Front of a servo driver's housing, fitted without tools. Origin: lower front corner, display end; x along, z up, y back (mm).

- Case: 164 long, joint at y 17.5, floor 2 thick; catch slots in both end walls, 1.9 thick there, y 21–24, z 25–36.
- Heat sink: behind y 15, above z 53.5; cover its edge to z 58.
- Power headers, z 44.5–53.1: 40.7 wide at x 66.3; 55.9 at x 127.8.
- D-subs, z 14.2: x 56.3, posts 25 apart; x 105.2, 47 apart.
- Jack: 15.8 wide, x 148.2, z 8–22.
- Display board, carried here: face at y 11.5, screws at (18.5, 9) and (34.5, 41.2). Display 10 x 37.6 at (9, 23.7), front y 3.5. Buttons 3.5 across, tips y 2.5, at x 18.5 (z 17.5, 27, 36.5) and x 28 (z 27, 36.5).
- Hinged display cover: upright axis x 3.2, y 5.5; 1.5 thick, front at y 0 when shut. Flanges z 0.2–1.7 and 47.7–49.2; hook z 14–22, to catch behind an edge at x 32.4, y 8.
- Flame-retardant; 6,000 yearly.

So many openings in one face, 6,000 times a year, mean injection moulding. ABS V0 is flame-retardant and tough enough for snaps. Walls are 2 mm with 1° draft.

- The display's recess is 3 mm deep. The buttons then stand 0.5 mm proud of its floor, and the display lies just behind it.
- Two pins of 2 mm carry the hinged cover. Two ledges stop it 1 mm short of the buttons, and a scoop lets a fingernail behind its edge.
- The D-sub ports share a second recess, also 3 mm deep.
- Two bosses hold the display board at y 11.5 with tapping screws.
- At each end a tongue with a 1 mm barb snaps into the case. Two lips, 10 mm wide, ride onto its floor and keep the seam level.
- The upper edge is cut back to lie in front of the heat sink.

Slides in the mould form the barbs and the lower pivot; everything else draws straight out.

The model, in CadQuery:

```python
"""Front panel."""

import math
import cadquery as cq

ROOT_R = 0.8
LENGTH = 164
SINK_FRONT = 15
SINK_UNDER = 53.5
PANEL_H, SEAM, WALL, PANEL_EDGE, PANEL_DRAFT, PLAY = 58, 17.5, 2, 1.2, 1, 0.1
SHUT_OFF = 4  # the lean of faces on which a mould's halves meet
GATE_W, GATE_T, GATE_ROOM = 14, 1.2, 0.7  # the case's gate, in the front edge of its floor, and the panel's pocket for its stub
LATCH_LOW, LATCH_TOP, LATCH_AT, LATCH_L, TONGUE_OUT, TONGUE_IN = 25.5, 36, 21, 3, 2.1, 3.4
LIPS, LIP_W, LIP_T, LIP_L, LIP_LEAD = (55, 125), 10, 1.2, 3, 0.6
BAY_W, BAY_H, BAY_DEEP, BAY_STEP, BAY_SLOT, BAY_BACK = 32.5, 49.5, 3, 2, 47.4, 10.5  # the display's recess
PIVOT, PIVOT_D, PIVOT_L = (3.2, 5.5), 2, 1.3
LID_T = 1.5
CATCH_LOW = 14
CATCH_TOP = 22
SCOOP_Z = 30
SCOOP_L = 12
SCOOP_W = 5
LEDGES, LEDGE_W = ((2.6, 13), (36.5, 46.8)), 1.3  # the shut cover lands on them, 1 clear of the keys
CATCH_X = BAY_W - 0.1
CATCH_AT = 8
LED_AT = (9, 23.7)
LED_W = 10
LED_L = 37.6
KEYS = [(x, z) for x, rows in ((18.5, 3), (28, 2)) for z in (36.5, 27, 17.5)[:rows]]
KEY_HOLE = 6
PORT_BAY, PORT_DEEP, PORT_Z = (38, 134, 5.5, 22.5), 3, 14.2
ENCODER_PORT, CONTROL_PORT = (56.3, 25), (105.2, 47)  # middle, posts apart
JACK_X = 148.2
JACK_WINDOW = (16.6, 7.5, 25)
POLE_PITCH, MOTOR_PLUG, MAINS_PLUG = 7.62, (66.3, 4), (127.8, 6)  # middle, poles
HEADER_H = 8.6
HEADER_EAR = 5.1
SHORT_POST = 9
POWER_TOP = SINK_UNDER - SHORT_POST
DISPLAY_FACE = 11.5
DISPLAY_SCREWS = [(18.5, 9), (34.5, 41.2)]
BOSS_D = 4.6
BOSS_HOLE = 1.7


def slope(depth, angle):
    return abs(depth) * math.tan(math.radians(angle))


def prism(points, axis, start, end):
    """An outline in (y, z) along "x", or in (x, y) along "z"."""
    plane, origin = {"x": ("YZ", (start, 0, 0)), "z": ("XY", (0, 0, start))}[axis]
    return cq.Workplane(plane, origin=origin).polyline(points).close().extrude(end - start)


def slab(x0, x1, y0, y1, z0, z1):
    middle = ((x0 + x1) / 2, (y0 + y1) / 2, (z0 + z1) / 2)
    return cq.Workplane("XY", origin=middle).box(abs(x1 - x0), abs(y1 - y0), abs(z1 - z0))


def pegs(d, tip, root, at, draft):
    """Drafted bosses or cored holes along y: d across at the tip, wider toward the root."""
    return cq.Workplane("XY").newObject([
        cq.Solid.makeCone(d / 2, d / 2 + slope(root - tip, draft), abs(root - tip), cq.Vector(x, tip, z), cq.Vector(0, root - tip, 0))
        for x, z in at
    ])


def tapered(x0, x1, y0, y1, z0, z1, draft=PANEL_DRAFT):
    """A block that is x0 to x1 by z0 to z1 at y0, and narrows toward y1."""
    plane = cq.Plane(origin=((x0 + x1) / 2, y0, (z0 + z1) / 2), xDir=(1, 0, 0), normal=(0, math.copysign(1, y1 - y0), 0))
    return cq.Workplane(plane).rect(abs(x1 - x0), abs(z1 - z0)).extrude(abs(y1 - y0), taper=draft)


def header_width(poles):
    return poles * POLE_PITCH + 2 * HEADER_EAR


def panel_windows():
    """Openings in the front: x from, x to, z from, z to."""
    led_x, led_z = LED_AT
    return [*[(x - header_width(n) / 2 - 0.4, x + header_width(n) / 2 + 0.4, POWER_TOP - 0.3, POWER_TOP + HEADER_H + 0.4) for x, n in (MOTOR_PLUG, MAINS_PLUG)],
            *[(x - posts / 2 - 3.8, x + posts / 2 + 3.8, PORT_Z - 6.5, PORT_Z + 6.5) for x, posts in (ENCODER_PORT, CONTROL_PORT)],
            (JACK_X - JACK_WINDOW[0] / 2, JACK_X + JACK_WINDOW[0] / 2, *JACK_WINDOW[1:]),
            (led_x - LED_W / 2 - 0.2, led_x + LED_W / 2 + 0.2, led_z - LED_L / 2 - 0.2, led_z + LED_L / 2 + 0.2)]


def scoop(x, start, end, grow=0):
    """The oval at the display cover's free edge, narrowing from one depth to another."""
    return (
        cq.Workplane("XZ", origin=(x, start, SCOOP_Z))
        .ellipse(SCOOP_W / 2 + grow, SCOOP_L / 2 + grow)
        .workplane(offset=start - end)
        .ellipse(0.6 * SCOOP_W / 2 + grow, 0.6 * SCOOP_L / 2 + grow)
        .loft()
    )


def slot_relief():
    """Thins the panel's end wall from inside, behind the upper pivot, so that the halves of its mould meet on a slope in the flange's slot."""
    front, pivot = BAY_DEEP + WALL, PIVOT[0] - PIVOT_D / 2
    thin = pivot - slope(BAY_BACK - PIVOT[1], SHUT_OFF)
    inner = PIVOT[0] + 3
    sections = []
    for y, x in ((front, pivot + slope(PIVOT[1] - front, SHUT_OFF)), (BAY_BACK, thin), (SEAM, thin - slope(SEAM - BAY_BACK, PANEL_DRAFT))):
        low, high = BAY_SLOT - PLAY - slope(y - front, PANEL_DRAFT), BAY_H + slope(y - front, PANEL_DRAFT)
        corners = [(x, low), (inner, low), (inner, high), (x, high)]
        sections.append(cq.Wire.makePolygon([cq.Vector(a, y, b) for a, b in corners], close=True))
    return cq.Workplane(obj=cq.Solid.makeLoft(sections, True))


def panel_room():
    """The hollow behind the front panel, less its bosses, tongues and the backs of its recesses."""
    x0, x1, z0, z1 = PORT_BAY
    room = (
        tapered(WALL, LENGTH - WALL, SEAM, WALL, WALL, PANEL_H - WALL)
        .edges("not >Y")
        .fillet(ROOT_R)
        .cut(tapered(-5, BAY_W + WALL, 0, BAY_DEEP + WALL, -5, BAY_H + WALL))
        .cut(tapered(-5, BAY_W + WALL - 0.5, 0, BAY_BACK + WALL, -5, BAY_STEP + WALL))
        .cut(tapered(-5, PIVOT[0] + 3, 0, PIVOT[1] + 3, BAY_SLOT - WALL, BAY_SLOT + 0.5))  # carries the upper pivot
        .cut(tapered(x0 - WALL, x1 + WALL, 0, PORT_DEEP + WALL, z0 - WALL + 0.2, z1 + WALL))
        .cut(tapered(CATCH_X, BAY_W + WALL - 0.4, BAY_DEEP + WALL - 0.5, CATCH_AT, CATCH_LOW, CATCH_TOP))  # the cover's catch
        .cut(scoop(BAY_W, 0, BAY_DEEP + WALL - 0.4, WALL - 0.2))
        .cut(pegs(BOSS_D, DISPLAY_FACE, 1, DISPLAY_SCREWS, PANEL_DRAFT))
    )
    for start, end in ((-5, TONGUE_IN + 0.3), (LENGTH - TONGUE_IN - 0.3, LENGTH + 5)):
        room = room.cut(tapered(start, end, 0, SEAM, LATCH_LOW - 0.3, LATCH_TOP + 0.3))
    for x in LIPS:
        start, end = x - LIP_W / 2 - 0.3, x + LIP_W / 2 + 0.3
        room = room.cut(tapered(start, end, 0, SEAM, -5, WALL + PLAY + LIP_T + 0.3))
        room = room.cut(tapered(start, end, 0, PORT_DEEP + WALL, -5, z0))
    room = room.union(slot_relief())
    gate = GATE_W / 2 + GATE_ROOM
    return room.union(tapered(LENGTH / 2 - gate, LENGTH / 2 + gate, SEAM, SEAM - GATE_ROOM, WALL - GATE_T - 2 * PLAY, 2 * WALL))  # clears the stub of the case's gate


x0, x1, z0, z1 = PORT_BAY
tip = LATCH_AT + LATCH_L - 0.2
panel = (
    tapered(0, LENGTH, SEAM, 0, 0, PANEL_H)
    .edges()
    .filter(lambda edge: edge.Center().y < 1 or (edge.Center().y < SEAM - 1 and edge.Center().z > PANEL_H / 2))
    .chamfer(PANEL_EDGE)
    .cut(panel_room())
    .cut(slab(0, LENGTH, SINK_FRONT - PLAY, SEAM, SINK_UNDER - PLAY, PANEL_H))
    .cut(tapered(-5, BAY_W, 0, BAY_DEEP, -5, BAY_H))  # the display's recess
)
for low, high in ((-5, BAY_STEP + PLAY), (BAY_SLOT - PLAY, BAY_H)):  # room for the cover's flanges
    panel = panel.cut(tapered(-5, BAY_W - 1, 0, BAY_BACK, low, high))
for z in (BAY_STEP - PIVOT_L, BAY_SLOT - 1):
    panel = panel.union(cq.Workplane("XY", origin=(*PIVOT, z)).circle(PIVOT_D / 2).extrude(PIVOT_L + 1))
panel = panel.cut(slab(CATCH_X - 2.2, CATCH_X, 0, BAY_DEEP + WALL, CATCH_LOW - 0.5, CATCH_TOP + 0.5))  # lets the cover's hook through
panel = panel.cut(scoop(BAY_W, -0.1, BAY_DEEP - 0.1))  # a nail gets behind the cover
for low, high in LEDGES:
    panel = panel.union(tapered(BAY_W - LEDGE_W, BAY_W + 0.5, BAY_DEEP, LID_T, low, high))
panel = panel.cut(tapered(x0, x1, 0, PORT_DEEP, z0, z1))
for a, b, low, high in panel_windows():
    panel = panel.cut(slab(a, b, 0, BAY_DEEP + WALL, low, high))
panel = panel.cut(cq.Workplane("XZ").pushPoints(KEYS).circle(KEY_HOLE / 2).extrude(-(BAY_DEEP + WALL)))
panel = panel.cut(pegs(BOSS_HOLE - 0.1, BAY_DEEP + WALL - 0.5, DISPLAY_FACE, DISPLAY_SCREWS, 0.5))
for end, way in ((0, 1), (LENGTH, -1)):  # tongues that snap into the case, and the notches to free them by
    tongue = [(TONGUE_OUT, SEAM), (TONGUE_OUT, LATCH_AT), (TONGUE_OUT - 1, LATCH_AT), (TONGUE_OUT - 1, LATCH_AT + 0.5), (TONGUE_OUT + 0.3, tip), (TONGUE_IN - 0.1, tip), (TONGUE_IN, SEAM)]
    points = [(WALL - 0.5, SEAM - 1), (WALL - 0.5, SEAM), *tongue, (TONGUE_IN, SEAM - 1)]
    panel = panel.union(prism([(end + way * x, y) for x, y in points], "z", LATCH_LOW, LATCH_TOP))
    for z in (LATCH_LOW - 0.7, LATCH_TOP + 0.7):
        panel = panel.cut(slab(end, end + way * 0.9, SEAM - 2.5, SEAM, z - 0.6, z + 0.6))
under, back = WALL + PLAY, SEAM + LIP_L
for x in LIPS:  # they ride up onto the case's floor
    lip = [(SEAM - 1, under), (back - slope(LIP_LEAD, 60), under), (back, under + LIP_LEAD), (back, under + LIP_T), (SEAM - 1, under + LIP_T)]
    panel = panel.union(prism(lip, "x", x - LIP_W / 2, x + LIP_W / 2))

result = panel
```
